- One of two pins on which a grapple's hydraulic cylinder swings. Each fits in a jaw rib and reaches inward into the cylinder's bush. The ribs are left- and right-handed, and one pin must serve both.
- Datum: the rib's outer face and the pin's axis.
- Rib: 30 mm of wear steel, bored 40 mm, with a rounded end of 40 mm radius about the axis.
- Bush: bored 40.1 mm, from 31 to 66 mm inward. The barrel's wall lies at 68 mm.
- A fixed boss of 37 mm radius is centred 70 mm from the axis. Its end is 2 mm outside the rib's face, and the pin swings round it. Free depth elsewhere outside the rib: 32 mm.
- Load: 76 kN across the bush when gripping, always outward from the machine's middle, while the rib turns 73°. Seen from the pin's axis, the boss lies 32° below the load's direction with the jaws open and 105° with them shut.
- Greased from outside, in rubble and mud. It must not turn in the rib. 600 a year.

The pin is a short cantilever. With 76 kN about 20 mm from the point of greatest bending, it sees roughly 245 MPa. Quenched and tempered 42CrMo4 carries that, and the surface is induction hardened and ground to 39.94 mm for wear. The shank is 65 mm long and stops 3 mm short of the barrel.

An 80 mm flange, 6 mm thick, matches the rib's end. A full round would strike the boss, so a flat 30 mm from the axis leaves 3 mm. A second flat opposite lets the same pin fit either rib.

Two M8 screws through the flange stop it turning. They sit side by side opposite the load, where gripping presses the flange against the rib instead of prying it off.

The grease nipple stands in a well 20 mm wide and 12 mm deep, below the face and out of reach of rubble. A 7 mm drilling and a 4 mm cross hole lead to the bush's middle. An undercut of 2 mm radius under the flange gives the grinding wheel room.

CAD program (OpenSCAD, mm):

```openscad
// Trunnion pin.

$fn = 96;
eps = 0.01;

function polar(r, angle, about = [0, 0]) = about + r * [cos(angle), sin(angle)];

PLAY = 0.06;
EDGE = 1;
WEB_T = 30;
WEB_R = 40;
FORK_PLAY = 1;
PIN_D = 40;
PIN_HEAD_H = 6;
UNDERCUT = 4;
PIN_FLANGE = 2 * WEB_R;
FLANGE_FLAT = 30;
PIN_SCREWS = [for (a = [-20, 20]) polar(28, 180 + a)];  // two screws hold the pin; a flat clears the fixed boss
// room for a grease gun's coupler
WELL_D = 20;
WELL_H = 12;
WELL_R = 1.2;
// M8 x 1
NIPPLE = 8;
NIPPLE_TAP = 8;
GREASE_D = 7;
GREASE_OUT = 4;
TRUNNION_BUSH = 35;
M8_HOLE = 9;
TRUNNION_PIN = [WEB_T + TRUNNION_BUSH, WEB_T + FORK_PLAY + TRUNNION_BUSH / 2];

module pin_blank(head_d, length) {
    r = (PIN_D - PLAY) / 2;
    head = head_d / 2;
    rotate_extrude($fn = 192)
        polygon(concat(
            [[0, -length], [r - EDGE, -length], [r, EDGE - length]],
            // for the grinding wheel
            [for (a = [270:-5:90]) polar(UNDERCUT / 2, a, [r, -UNDERCUT / 2])],
            [[head, 0], [head, PIN_HEAD_H - EDGE], [head - EDGE, PIN_HEAD_H], [0, PIN_HEAD_H]]
        ));
}

module well() {
    rotate_extrude()
        polygon(concat(
            [[0, -WELL_H]],
            [for (a = [270:5:360]) polar(WELL_R, a, [WELL_D / 2 - WELL_R, WELL_R - WELL_H])],
            [[WELL_D / 2, eps], [0, eps]]
        ));
}

module greased_pin(head_d, length, bush) {
    difference() {
        pin_blank(head_d, length);
        translate([0, 0, PIN_HEAD_H]) well();
        for (hole = [[NIPPLE, WELL_H + NIPPLE_TAP], [GREASE_D, PIN_HEAD_H + bush + 3]])
            translate([0, 0, PIN_HEAD_H - hole[1]])
                cylinder(d = hole[0], h = hole[1] + eps);
        // outlet
        translate([0, 0, -bush])
            rotate([-90, 0, 0])
                cylinder(d = GREASE_OUT, h = PIN_D / 2);
    }
}

module flanged_pin(length, bush) {
    difference() {
        intersection() {
            greased_pin(PIN_FLANGE, length, bush);
            // a second flat, so it fits either side of a jaw
            cube([2 * PIN_FLANGE, 2 * FLANGE_FLAT, 4 * length], center = true);
        }
        for (p = PIN_SCREWS)
            translate([p[0], p[1], -eps])
                cylinder(d = M8_HOLE, h = PIN_HEAD_H + 2 * eps);
    }
}

flanged_pin(TRUNNION_PIN[0], TRUNNION_PIN[1]);
```
